Cable tray fittings are clamped to the tray through two thin slotted sheets. The fitter can press on the head with a thumb but can only use tools from the nut's side. We need 80,000 of these bolts a year.

Distances are from the face under the head:
- First sheet: 0.75 to 1.5 mm thick, with a slot 7 mm wide.
- Both sheets together: 1.75 to 2.5 mm. The second sheet's slot is also 7 mm wide and may cross the first at 45° or 90°.
- Nut: M6 × 1, 6 mm high, tightened to 4.5 N m.
- The bolt must not spin while the nut is run on. If the nut is rusty, a standard hand tool must be able to hold the bolt from the nut's side.
- Cables rest on the head, which may stand 4 mm high at most.
- The tip may stand 5 mm past the nut at most.
- Indoor use, with a risk of damp.

The thin first sheet sets the neck. A 6.7 mm square drops into the 7 mm slot, and at 9.3 mm across its corners it can't turn there. It is 0.7 mm long, so it ends inside a 0.75 mm sheet and never lands on a second slot that crosses at an angle. Full thread starts at 1.7 mm, within the least grip of 1.75 mm.

The head is a smooth dome, 15.5 mm across and 3.3 mm high, with a rounded rim. It overlaps the slot by about 4 mm each side.

With a 12 mm length, the tip stands 4.25 mm past the nut at the least grip. A hexagon socket in the tip takes a 2.5 mm key. It is 3 mm deep and starts at 9 mm, beyond the nut's end at 8.5 mm on the thickest joint, so it doesn't weaken the loaded thread. It is formed at 2.56 mm to leave room for zinc.

C10C wire, cold headed and thread rolled, suits 80,000 a year; zinc plating resists the damp.

CAD program (FreeCAD, mm):

```python
"""Tray bolt. The head bears on z = 0, and the shank points to -z."""

import math

import FreeCAD as App
import Part
from FreeCAD import Vector

THREAD = 6
BOLT_L = 12
HEAD_D, HEAD_H, HEAD_RIM, RIM_R = 15.5, 3.3, 0.7, 0.3
NECK_AF, NECK_L = 6.7, 0.7      # square neck: it ends within the first sheet, so slots may cross at any angle
NECK_R = 0.2                    # on its corners and under the head
POINT = 0.8                     # chamfer at the tip
KEY_AF, KEY_DEPTH = 2.56, 3     # socket in the tip (ISO 4762: 2.52 to 2.58, plated), where an ISO 2936 key holds the bolt against a stiff nut

# Head: a dome that is level at its top
rise = HEAD_H - HEAD_RIM
dome_r = ((HEAD_D / 2) ** 2 + rise ** 2) / (2 * rise)
half = math.asin(HEAD_D / 2 / dome_r) / 2
top = Vector(0, 0, HEAD_H)
rim = Vector(HEAD_D / 2, 0, HEAD_RIM)
middle = Vector(dome_r * math.sin(half), 0, HEAD_H - dome_r * (1 - math.cos(half)))
outline = Part.makePolygon([top, Vector(0, 0, 0), Vector(HEAD_D / 2, 0, 0), rim])
dome = Part.Arc(rim, middle, top).toShape()
profile = Part.Face(Part.Wire(outline.Edges + [dome]))
head = profile.revolve(Vector(0, 0, 0), Vector(0, 0, 1), 360)
head = head.makeFillet(RIM_R, [e for e in head.Edges if e.Length > 2 * HEAD_D])

# Square neck
neck = Part.makeBox(NECK_AF, NECK_AF, NECK_L, Vector(-NECK_AF / 2, -NECK_AF / 2, -NECK_L))
neck = neck.makeFillet(NECK_R, [e for e in neck.Edges if abs(e.CenterOfMass.z + NECK_L / 2) < 1e-6])
bolt = head.fuse(neck).removeSplitter()
bolt = bolt.makeFillet(NECK_R, [e for e in bolt.Edges
                                if abs(e.CenterOfMass.z) < 1e-6 and e.Length < NECK_AF])

# Shank
shank = Part.makeCylinder(THREAD / 2, BOLT_L, Vector(0, 0, -BOLT_L))
shank = shank.makeChamfer(POINT, [e for e in shank.Edges if abs(e.CenterOfMass.z + BOLT_L) < 1e-6])
bolt = bolt.fuse(shank).removeSplitter()

# Key socket
key_r = KEY_AF / 2 / math.cos(math.radians(30))
corners = [Vector(key_r * math.cos(math.radians(60 * i)), key_r * math.sin(math.radians(60 * i)), -BOLT_L)
           for i in range(6)]
socket = Part.Face(Part.makePolygon(corners + [corners[0]])).extrude(Vector(0, 0, KEY_DEPTH))

result = bolt.cut(socket)
Part.show(result)
```
